Design the door plate of a plasma cleaner's vacuum chamber. Origin: middle of its sealing face; x right, y up, z outward, mm.

- Flange: flat, x −113.5 to 131.5, y ±120.5; opening 190 × 89.
- Seal: O-ring, cord 3.53, loop 214 × 113 with R25 corners. It stays in the open door.
- Hinges: axis x −135, z −3; M4 at x −123, y ±66.5 and ±88.5.
- Also behind: earth lug, M4 at (−125, 52); window screen, M3 at radius 31, every 90°; two magnet keepers, 16 × 2, M3, at (45, ±84), sunk 0.2.
- Window: glass 50 × 6, back at z 9, O-ring 38 × 3, view 32. Its ring takes M5 at (±24, ±24).
- Knob: M5 at (122, 0).
- Switch: pressed flush at (112, 103).
- Room: controls begin at y 122.

Air presses with 0.101 N/mm²; no clamps. Inside: plasma, 60 °C. 150 a year.

With no clamps, the air must squeeze the seal: 214 × 113 × 0.101 ≈ 2.4 kN. I mill the door from 12 mm 6061-T6, 263 × 241 mm. It weighs 2 kg; steel of that thickness would weigh 6.

The seal lies in a dovetail groove 2.7 mm deep, which squeezes the cord about 23% before metal meets metal. The rounded lips leave a throat of 3.25 mm, narrower than the cord, so the seal stays in when the door opens. A 7 mm pocket lets the cutter in, and a tool can lift the seal there.

But for the blind threads, the plate is thinnest under the window's O-ring groove, at 6.7 mm: 0.6 × 0.101 × 113² / 6.7² ≈ 17 MPa. Even doubled at the edge of the sight hole, that is little for 6061-T6.

All threads are blind, so no screw opens a leak. The plate runs 18 mm past the flange on the left, where the hinges fit behind it. Powder covers the outside; sealing face, window seat and threads stay bare.

CAD program (build123d, mm):

```python
"""Door. Its sealing face lies on z = 0."""

import math
from build123d import *

PITCH = {2.5: 0.45, 3: 0.5, 4: 0.7, 5: 0.8, 6: 1}
BLIND = {3: 6.5, 4: 7.6, 5: 7.8}  # depth of threads that stop inside a wall
AXIS_X, AXIS_Z = 5, 158
FLANGE_SCREW_Z = 84
DOOR_W = 263
DOOR_H = 241
DOOR_T = 12
DOOR_R = 2
DOOR_EDGE = 0.5
SEAL_W = 214
SEAL_H = 113
SEAL_R = 25
SEAL_DEEP = 2.7
SEAL_FLOOR = 6
SEAL_FLANK = 30
SEAL_LIP_R = 0.25  # the rounded lips leave a throat of 3.25, which keeps the cord; it fills 81% of the groove
SEAL_MOUTH = SEAL_FLOOR - 2 * SEAL_DEEP * math.tan(math.radians(SEAL_FLANK))
SEAL_ENTRY, SEAL_ENTRY_D = (SEAL_W / 2, 0), 7  # the cutter's way in, and the place to lift the seal
SIGHT_D = 32
RING_SCREWS = [(x, y) for x in (-24, 24) for y in (-24, 24)]
WINDOW_D = 50
WINDOW_SUNK = 3
WINDOW_PLAY = 0.3
WINDOW_GROOVE = (38, 45.8, 2.3)  # for an O-ring 38 x 3: inside, outside, deep
SCREEN_SCREW_R = 31
SCREEN_SCREWS = [(u * SCREEN_SCREW_R, v * SCREEN_SCREW_R) for u, v in ((1, 0), (0, 1), (-1, 0), (0, -1))]
PULL_X = 122
CATCH_X = 45
CATCHES = [(CATCH_X, s * FLANGE_SCREW_Z) for s in (-1, 1)]
KEEPER_D = 16
KEEPER_T = 2
KEEPER_THREAD_L = 7
CATCH_PLAY = 0.4
CATCH_SUNK = 0.2
HINGE_PITCH = 155
PIN_OUT = 3.5
PIN_X = AXIS_X - DOOR_W / 2 - PIN_OUT
DOOR_LEAF_SCREW_X = 12
DOOR_LEAF_SCREW_PITCH = 22
HINGE_Z = (AXIS_Z - HINGE_PITCH / 2, AXIS_Z + HINGE_PITCH / 2)
DOOR_LEAF_SCREWS = [(PIN_X + DOOR_LEAF_SCREW_X - AXIS_X, z - AXIS_Z + s * DOOR_LEAF_SCREW_PITCH / 2) for z in HINGE_Z for s in (-1, 1)]
DOOR_EARTH, PANEL_EARTH = [(-125, y) for y in (52, -52)]  # the ends of the door's earth lead, between the hinges, from the chamber's axis
UP = (Align.CENTER, Align.CENTER, Align.MIN)
CUT = Mode.SUBTRACT


def down(x, y, z, turn=0):
    return Location((x, y, z), (180, 0, turn))


def turned(*profile):
    """A solid of revolution about z, from points (diameter, z)."""
    with BuildPart() as solid:
        with BuildSketch(Plane.XZ):
            with BuildLine():
                Polyline(*[(d / 2, z) for d, z in profile], close=True)
            make_face()
        revolve(axis=Axis.Z)
    return solid.part


def core_hole(d, deep, pitch):
    """Diameter and depth of the hole for a tap; it goes 1.5 pitches further than the thread."""
    return round(d - pitch, 1), round(deep + 1.5 * pitch + 0.04, 1)


def tapped(d, deep, pitch=None, flat=False):
    """A blind tapped hole from z = 0 downward."""
    core, floor = core_hole(d, deep, pitch or PITCH[d])
    return turned((0, 0), (d, 0), (d, -deep), (core, -deep), (core, -floor), (0, -floor - (0 if flat else 0.3 * core)))


def ring_groove(inside, outside, deep):
    """A round groove in a face, from z = 0 downward."""
    return turned((inside, 0), (outside, 0), (outside, -deep), (inside, -deep))


seat = DOOR_T - WINDOW_SUNK
with BuildPart() as door:
    with BuildSketch():
        RectangleRounded(DOOR_W, DOOR_H, DOOR_R)
    extrude(amount=DOOR_T)
    chamfer(door.edges().group_by(Axis.Z)[-1], DOOR_EDGE)
    with BuildSketch(mode=Mode.PRIVATE) as loop:
        RectangleRounded(SEAL_W, SEAL_H, SEAL_R)
    with BuildSketch(Plane.YZ) as groove:  # dovetail groove for an AS568-264 O-ring, with both lips rounded
        with Locations((SEAL_H / 2, 0)):
            Polygon((-SEAL_MOUTH / 2, 0), (SEAL_MOUTH / 2, 0), (SEAL_FLOOR / 2, SEAL_DEEP), (-SEAL_FLOOR / 2, SEAL_DEEP), align=None)
            Rectangle(SEAL_FLOOR, 1, align=(Align.CENTER, Align.MAX))
        fillet(groove.vertices().sort_by_distance((SEAL_H / 2, 0, 0))[:2], SEAL_LIP_R)
    sweep(path=loop.wire(), mode=CUT)
    with Locations(SEAL_ENTRY):
        Cylinder(SEAL_ENTRY_D / 2, SEAL_DEEP, align=UP, mode=CUT)
    Hole(SIGHT_D / 2)
    with Locations((0, 0, seat)):
        Cylinder(WINDOW_D / 2 + WINDOW_PLAY, WINDOW_SUNK, align=UP, mode=CUT)
        add(ring_groove(*WINDOW_GROOVE), mode=CUT)
    with Locations(*[(x, y, DOOR_T) for x, y in RING_SCREWS], (PULL_X, 0, DOOR_T)):
        add(tapped(5, BLIND[5]), mode=CUT)
    for d, places in ((3, SCREEN_SCREWS), (4, [*DOOR_LEAF_SCREWS, DOOR_EARTH])):
        with Locations(*[down(x, y, 0) for x, y in places]):
            add(tapped(d, BLIND[d]), mode=CUT)
    with Locations(*[down(x, y, KEEPER_T + CATCH_SUNK) for x, y in CATCHES]):  # for the magnets' keepers
        Cylinder((KEEPER_D + CATCH_PLAY) / 2, KEEPER_T + CATCH_SUNK, align=UP, mode=CUT)
        add(tapped(3, KEEPER_THREAD_L), mode=CUT)

result = door.part
```
